The welded base of a benchtop screwdriving machine needs a right-hand wall, 200 a year, indoors. Measure from the base's front face, the bench and the wall's outer face. Front and rear sheets close round it from 2 to 683 back and 37 to 157 up; the front one leans back 30 degrees above 72. Their lips fill the top to 69 and from 671, and the bottom to 25 and from 660.

Outside, a column bolts through to an 8 mm pad with M8 at 500 and 540 back, 58 and 133 up, pulling up to 580 N on a row. Its 5 mm dowels at 491 and 549 and a 40 mm duct at 520 are 82 up. M10 feet stand 23 in, at 42 and 643. M4 screws hold a floor plate 36 in, at 90, 260, 425 and 595. Decks lie at 159, ending 19 in. Three 60 mm fans sit at 235, 315 and 395, 97 up.

This wall is mostly holes and two ledges, so I cut it by laser from 2 mm DC01 and fold it. It is powder-coated with the welded base.

The top flange is 25 wide, which gives the decks 6 mm to lie on. The bottom flange is 45 wide: it takes the feet 23 in and still leaves 9 mm beyond the floor plate's screws at 36. Both flanges stop 1 mm short of the neighbouring lips, with 2 mm reliefs at their ends so that the bends don't tear. The front edge follows the leaning sheet.

The sheet doesn't locate the column. Its dowel holes are 6.5 and its duct hole 41, so the pad behind does that and also takes the bolts' threads. The floor plate's holes are 5.4, for clinch nuts, since 2 mm is too thin for a good M4 thread. Each fan gets a 57 mm opening and four 4.5 mm holes on a 50 mm square.

The model, in CadQuery:

```python
"""Right side. x = 0 is the middle of the base, so the wall's outer face is at x = 375; y runs back from the base's front face and z up from the bench."""

import math
import cadquery as cq

BOTH = (-1, 1)
CLEARANCE = {3: 3.4, 4: 4.5, 5: 5.5, 6: 6.6, 8: 9, 10: 11}
CLINCH = {3: (4.2, 6.3, 1.5), 4: (5.4, 7.9, 2)}  # self-clinching nuts: hole, body, height

WIDTH, DEPTH = 750, 685
SIDE_X = WIDTH / 2
BASE_Z, KNEE_Z, TOP_Z, LEAN = 35, 72, 159, 30
SHELL = 2
BROW_Y = (TOP_Z - KNEE_Z) * math.tan(math.radians(LEAN))
WELL_Y = (70, 670)  # front and rear ends of the top flange
SILL, TOP_FLANGE, BOTTOM_FLANGE = 25, 25, 45
FRONT_PATH = [(SILL, BASE_Z), (0, BASE_Z), (0, KNEE_Z), (BROW_Y, TOP_Z), (WELL_Y[0] - 1, TOP_Z)]
REAR_PATH = [(WELL_Y[1] + 1, TOP_Z), (DEPTH, TOP_Z), (DEPTH, BASE_Z), (DEPTH - SILL, BASE_Z)]
FEET = [(704 / 2, DEPTH / 2 + j * (DEPTH - 84) / 2) for j in BOTH]
FANS = [(y, 97) for y in (235, 315, 395)]
FAN_SCREWS = [(y + i * 50 / 2, z + j * 50 / 2) for y, z in FANS for j in BOTH for i in BOTH]  # 60 mm fan
TRAY_SCREWS = [(339, y) for y in (90, 260, 425, 595)]
DOWEL = 5
COLUMN_Y = 520
FOOT_BOLTS = [(y, z) for y in (COLUMN_Y - 20, COLUMN_Y + 20) for z in (58, 133)]  # M8
DUCT_D = 40
DUCT_Z = 82
FOOT_DOWELS = [(COLUMN_Y + j * 58 / 2, DUCT_Z) for j in BOTH]


def inset(path, t):
    """The path moved t to its right."""
    normals = [cq.Vector(b[1] - a[1], a[0] - b[0]).normalized() for a, b in zip(path, path[1:])]
    moves = [(m + n) * (t / (1 + m.dot(n))) for m, n in zip([normals[0], *normals], [*normals, normals[-1]])]
    return [(u + move.x, v + move.y) for (u, v), move in zip(path, moves)]


def folded(path, t, y0, y1):
    """Sheet of thickness t, its outer face on a clockwise path, bent to an inside radius of t."""
    inner = inset(path, t)
    sheet = cq.Workplane("XZ", origin=(0, y1, 0)).polyline(path + inner[::-1]).close().extrude(y1 - y0)
    for (x, z), radius in ((path[1], 2 * t), (inner[1], t)):
        sheet = sheet.edges(cq.selectors.NearestToPointSelector((x, (y0 + y1) / 2, z))).fillet(radius)
    return sheet


corners = inset(FRONT_PATH, SHELL)[1:4] + inset(REAR_PATH, SHELL)[1:3]
panel = (
    cq.Workplane("YZ", origin=(SIDE_X - SHELL, 0, 0))
    .polyline(corners).close()
    .extrude(SHELL)
    .edges("|X").fillet(SHELL)
)

top = [(SIDE_X - TOP_FLANGE, TOP_Z), (SIDE_X, TOP_Z), (SIDE_X, TOP_Z - 8)]
bottom = [(SIDE_X, BASE_Z + 8), (SIDE_X, BASE_Z), (SIDE_X - BOTTOM_FLANGE, BASE_Z)]
for path, (y0, y1) in ((top, WELL_Y), (bottom, (SILL + 1, DEPTH - SILL - 1))):
    relief = cq.Workplane("XY").box(WIDTH, y1 - y0 + 2 * SHELL, 12)
    panel = panel.cut(relief.translate((SIDE_X, (y0 + y1) / 2, path[1][1])))  # bend reliefs
    panel = panel.union(folded(path, SHELL, y0, y1))

# holes in the wall
panel = (
    panel.copyWorkplane(cq.Workplane("YZ", origin=(SIDE_X - SHELL, 0, 0)))
    .pushPoints(FOOT_BOLTS).circle(CLEARANCE[8] / 2)
    .pushPoints(FOOT_DOWELS).circle((DOWEL + 1.5) / 2)
    .pushPoints([(COLUMN_Y, DUCT_Z)]).circle((DUCT_D + 1) / 2)
    .pushPoints(FANS).circle(57 / 2)
    .pushPoints(FAN_SCREWS).circle(CLEARANCE[4] / 2)
    .cutBlind(SHELL)
)

# holes in the bottom flange
panel = (
    panel.copyWorkplane(cq.Workplane("XY", origin=(0, 0, BASE_Z)))
    .pushPoints(FEET).circle(CLEARANCE[10] / 2)
    .pushPoints(TRAY_SCREWS).circle(CLINCH[4][0] / 2)
    .cutBlind(SHELL)
)

result = panel
```
